We need the short left half of a cross shaft that drives a pallet shuttle's wheels. All positions are distances from the vehicle's middle, along the shaft.

A coupling with a 25 mm bore covers the inner end as far as 167 mm; the other half shaft ends at 99.5 mm. Two 6905 bearings (25 x 42 x 9) occupy 318 to 327 and 347 to 356 mm, and they must also hold this shaft endways. A chain sprocket with a 25 mm bore sits from 383 to 400 mm, its teeth centred at 396.6 mm. Coupling and sprocket have keyways for 8 x 7 keys.

Peak torque is 50 N m, in both directions, at 300 rpm; the chain then pulls with 1.6 kN. One per vehicle, 120 a year.

The bores of the coupling, bearings and sprocket are all 25 mm, so the shaft is 25 mm almost throughout, in C45. The chain pulls 45 mm outside the outer bearing. That gives 74 N m of bending, or 48 MPa, and 50 N m adds 16 MPa of shear.

A 29 mm collar fills the 20 mm between the two bearings. Their inner rings bear on it from both sides, and that holds the shaft endways without rings or nuts.

The shaft runs from 100.5 to 401 mm, which leaves a 1 mm gap to the other half. It is turned from 30 mm bar and ground on both sides of the collar; the journals are 0.01 mm oversize for a light press fit. Closed keyways take a 63 mm key in the coupling and a 22 mm key at the sprocket.

The model, in CadQuery:

```python
"""Lane stub."""

import cadquery as cq

SHAFT_GRIP = 0.01
SHAFT_D = 25
KEY_W = 8
KEY_H = 7
KEY_SEAT = 4
SPROCKET_KEY = 22
COUPLING_KEY = 63
SPROCKET_KEY_IN = SPROCKET_KEY / 2 + 2.5  # from the shaft's end
COUPLING_X = -100
COUPLING_STEP = 35
SHAFT_GAP = 1
LANE_STUB_END = 401
GEAR_X = 337
CASE_W = 50
CASE_WALL = 15
STUB_BEARING = (25, 42, 9)
STUB_JOURNAL_D = STUB_BEARING[0] + SHAFT_GRIP

STUB_COLLAR = (GEAR_X - CASE_W / 2 + CASE_WALL, GEAR_X + CASE_W / 2 - CASE_WALL)
STUB_JOURNALS = (STUB_COLLAR[0] - STUB_BEARING[2], STUB_COLLAR[1] + STUB_BEARING[2])  # their outer ends
STUB_START = SHAFT_GAP / 2 - COUPLING_X
LANE_STUB = [
    (0, STUB_START),
    (SHAFT_D / 2 - 1, STUB_START),
    (SHAFT_D / 2, STUB_START + 1),
    (SHAFT_D / 2, STUB_JOURNALS[0]),
    (STUB_JOURNAL_D / 2, STUB_JOURNALS[0]),
    (STUB_JOURNAL_D / 2, STUB_COLLAR[0]),
    (29 / 2, STUB_COLLAR[0]),
    (29 / 2, STUB_COLLAR[1]),
    (STUB_JOURNAL_D / 2, STUB_COLLAR[1]),
    (STUB_JOURNAL_D / 2, STUB_JOURNALS[1]),
    (SHAFT_D / 2, STUB_JOURNALS[1]),
    (SHAFT_D / 2, LANE_STUB_END - 1),
    (SHAFT_D / 2 - 1, LANE_STUB_END),
    (0, LANE_STUB_END),
]
STUB_END_KEY = (COUPLING_STEP - COUPLING_X, COUPLING_KEY)  # middle and length
LANE_STUB_KEYS = [STUB_END_KEY, (LANE_STUB_END - SPROCKET_KEY_IN, SPROCKET_KEY)]


def key_seat(d, z, length):
    """A closed keyway on the +x side of a shaft along z."""
    plane = cq.Plane(origin=(d / 2 - KEY_SEAT, 0, z), xDir=(0, 0, 1), normal=(1, 0, 0))
    return cq.Workplane(plane).slot2D(length, KEY_W).extrude(KEY_H)


def keyed_shaft(section, keys):
    shaft = cq.Workplane("XZ").polyline(section).close().revolve(360, (0, 0, 0), (0, 1, 0))
    for z, length in keys:
        shaft = shaft.cut(key_seat(SHAFT_D, z, length))
    return shaft


result = keyed_shaft(LANE_STUB, LANE_STUB_KEYS)
```
